At its dock a robot is filled with water by a 20 mm spout that pushes 50 mm in through the rear shell. The rest of the time, that opening must keep out dust and splashes. Design the closure; 2,000 a year are needed.

The opening is 130 mm wide and 44 mm high with round ends, centred 988 mm above the floor. The shell is 4.4 mm thick and gently curved, and the outside should be flush. Two M4 screws pass through the shell from outside, 79 mm to each side of the centre and 3 mm below it, with washers and nuts inside.

The spout may arrive 20 mm off to either side. It comes and goes several times a day, and no one should have to open anything.

A soft skin with slits opens by itself and needs no hinge or spring. I mould it in TPE, which bends often and needs no vulcanising.

The part is a shallow hat. Its crown fills the shell's opening with 0.2 mm of gap all round and lies flush. Its brim, 174 × 56 mm and 2 mm thick, is held behind the shell by the two screws, in 5.5 mm holes. Alone, that is not enough: the spout pushes inward, and over the 158 mm between the screws the soft rim would give way before the lips open. So I ask the shell's designer for a round-ended frame of 1.5 mm stainless steel behind the brim, under the same washers: 174 × 56 mm, with a 125 × 39 mm window and two 4.5 mm screw holes, and curved like the brim. Its two strips, each 8.5 mm wide, bend about 0.9 mm under a push of 10 N, even if reckoned as flat: 10 × 158³ / (48 × 200,000 × 4.78). Each lip has to move 10 mm. Shell, brim, frame, washer and a 5 mm lock nut come to 13.7 mm, so the screws are M4 × 16.

The crown is 2 mm thick. A level slit 96 mm long takes the spout anywhere in its 60 mm range, and a 20 mm upright slit in the middle eases the lips apart. Both are cut with a blade after moulding. That takes no material away, so the lips close when the spout has gone. Moulded slits, 2.8 mm wide, would save the cutting step, but about 320 mm² would stand open all day and let in fine dust. The program draws the cuts 0.1 mm wide, only to show where the blade goes; the mould leaves them out.

The part in build123d (millimetres):

```python
"""Slit flap."""

import math
from bisect import bisect
from functools import cache, partial
from build123d import *

SIDES = (-1, 1)
CUT = Mode.SUBTRACT
BODY_WALL = 4.4
SIDE_DRAFT = 0.012  # both ways from the widest line
BODY_ROWS = [
    (230, -362, 365, 326, -146, 4.6, 4.0),
    (400, -360, 362, 322, -141, 4.15, 3.5),
    (560, -354, 358, 315, -128, 3.45, 3.1),
    (720, -343, 346, 304, -97, 2.85, 2.8),
    (880, -324, 327, 286, -44, 2.7, 2.5),
    (1000, -308, 309, 267, -15, 2.6, 2.35),
    (1160, -283, 279, 234, -10, 2.4, 2.2),
]


def between(rows, v):
    """The row at v, on a smooth curve through the rows."""
    k = min(max(bisect([r[0] for r in rows], v) - 1, 0), len(rows) - 2)
    before, a, b, after = rows[max(k - 1, 0)], rows[k], rows[k + 1], rows[min(k + 2, len(rows) - 1)]
    h = b[0] - a[0]
    t, p, q = (v - a[0]) / h, h / (b[0] - before[0]), h / (after[0] - a[0])
    return [(1 + 2 * t) * (1 - t) ** 2 * a[i] + t * (1 - t) ** 2 * p * (b[i] - before[i]) + t * t * (3 - 2 * t) * b[i] + t * t * (t - 1) * q * (after[i] - a[i]) for i in range(1, len(a))]


def off_plan(x, y, front, rear, half, widest, full_front, full_rear, end=0):
    """How far x, y lies outside a full oval. For a shell of the front (-1) or rear (1) end, the draft runs on past the widest line."""
    long, n = (widest - front, full_front) if x < widest else (rear - widest, full_rear)
    run = abs(x - widest)
    return (((run / long) ** n + (abs(y) / (half - SIDE_DRAFT * (end * (x - widest) if end else run))) ** n) ** (1 / n) - 1) * half


def body_skin(x, y, z, end=0):
    return off_plan(x, y, *between(BODY_ROWS, z), end)


def meet(skin, start, way, depth=0.0):
    """Where a ray from inside leaves the skin, moved in by depth; and the skin's normal there."""
    (x, y, z), (u, v, w), low, high = start, way, 0.0, 520.0
    for _ in range(22):
        s = (low + high) / 2
        low, high = (s, high) if skin(x + s * u, y + s * v, z + s * w) < 0 else (low, s)
    x, y, z = x + low * u, y + low * v, z + low * w
    normal = Vector(skin(x + 1, y, z) - skin(x - 1, y, z), skin(x, y + 1, z) - skin(x, y - 1, z), skin(x, y, z + 1) - skin(x, y, z - 1)).normalized()
    return Vector(x, y, z) - normal * depth, normal


def steps(*marks):
    """Values from mark to mark: start, count, end, count, end, ..."""
    return [a + (b - a) * k / n for a, n, b in zip(marks[0::2], marks[1::2], marks[2::2]) for k in range(n)] + [marks[-1]]


def skin_loft(skin, levels, half_turn, depth, start=0):
    """A smooth solid through rings on the skin. A level is (height, depth, degrees that the rays rise); half_turn lists bearings from start, 0 to 180."""
    turn = half_turn[:-1] + [360 - a for a in half_turn[:0:-1]]
    rings = []
    for k, (z, inset, rise) in enumerate(levels):
        up, out = math.sin(math.radians(rise)), math.cos(math.radians(rise))
        points = [meet(skin, (0, 0, z), (out * math.cos(math.radians(a + start)), out * math.sin(math.radians(a + start)), up), depth + inset)[0] for a in turn]
        if k in (0, len(levels) - 1):
            points = [Vector(p.X, p.Y, points[0].Z if rise else z) for p in points]
        rings.append(Wire([Edge.make_spline(points, periodic=True, parameters=[a / 360 for a in turn] + [1])]))
    return Solid.make_loft(rings)


def graded(*marks):
    """Steps that grow and shrink gently: a loft through uneven sections ripples."""
    values = steps(*marks)
    for _ in range(3):
        values[1:-1] = [(a + 2 * b + c) / 4 for a, b, c in zip(values, values[1:], values[2:])]
    return values


def flat_levels(*marks):
    return [(z, 0, 0) for z in graded(*marks)]


@cache
def body_form(depth, start=0):
    return skin_loft(partial(body_skin, end=1 if start else -1), flat_levels(230 - depth, 18, 1050 + depth), steps(0, 30, 180), depth, start)


def on_end(y, z, end, skin=body_skin, depth=0.0):
    """A plane on the skin at the front (-1) or the rear (1): its z points out, its y up."""
    return facing(*meet(skin, (0, y, z), (end, 0, 0), depth))


def facing(point, normal):
    return Plane(point, Vector(0, 0, 1).cross(Vector(normal)), normal)


def rod(plane, d, z0, z1):
    """A cylinder along a plane's z."""
    return Solid.make_cylinder(d / 2, z1 - z0, plane.offset(z0))


def oval(plane, w, h, r, z=0, at=(0, 0)):
    """A rounded rectangle above a plane, as a section to loft."""
    face = Face.make_rect(w, h)
    return plane * Pos(*at, z) * face.fillet_2d(r, face.vertices()).outer_wire()


def swell(*sections):
    return Solid.make_loft(list(sections), ruled=len(sections) == 2)


FLAP_Z, FLAP_SIZE, FLAP_SCREW_Y, FLAP_FLANGE = 988, (130, 44), 79, 2


def flap_screws():
    return [on_end(side * FLAP_SCREW_Y, FLAP_Z - 3, 1) for side in SIDES]


def pad(plane, w, h, r, z0, z1, draft=2):
    """A rounded rectangle of that size at z0, growing toward z1."""
    more = abs(z1 - z0) * math.tan(math.radians(draft))
    return swell(oval(plane, w, h, r, z0), oval(plane, w + 2 * more, h + 2 * more, r + more, z1)).transform_geometry(Matrix())


def flap_opening(gap):
    return pad(facing(on_end(0, FLAP_Z, 1).origin, (1, 0, 0)), FLAP_SIZE[0] - gap, FLAP_SIZE[1] - gap, FLAP_SIZE[1] / 2 - 1, -18, 8, 1)


def flap_flange():
    return pad(facing(on_end(0, FLAP_Z, 1).origin, (1, 0, 0)), 2 * FLAP_SCREW_Y + 16, FLAP_SIZE[1] + 12, 22, -26, 8, 1)


def flap_slits():
    """Cut with a blade after moulding, and left out of the mould; the 0.1 only shows where."""
    at = facing(on_end(0, FLAP_Z, 1).origin, (1, 0, 0))
    return [at * Pos(-w / 2, -h / 2, -deep) * Solid.make_box(w, h, 2 * deep) for w, h, deep in ((96, 0.1, 20), (0.1, 20, 21))]


@cache
def flap_outside():
    return (body_form(BODY_WALL, 180) & flap_flange()) + (body_form(0, 180) & flap_opening(0.4))


@cache
def flap_room():
    hollow = pad(facing(on_end(0, FLAP_Z, 1).origin, (1, 0, 0)), FLAP_SIZE[0] - 6, FLAP_SIZE[1] - 6, FLAP_SIZE[1] / 2 - 4, 8, -28, 1)
    return body_form(BODY_WALL + FLAP_FLANGE, 180) + (body_form(FLAP_FLANGE, 180) & hollow)


def flap_holes():
    return [(facing(seat.offset(-BODY_WALL - FLAP_FLANGE / 2).origin, (1, 0, 0)), 5.5, 4) for seat in flap_screws()]


with BuildPart() as flap:
    add(flap_outside())
    add([flap_room(), *flap_slits()], mode=CUT)
    add([rod(seat, d, -deep, deep) for seat, d, deep in flap_holes()], mode=CUT)

result = flap.part
```
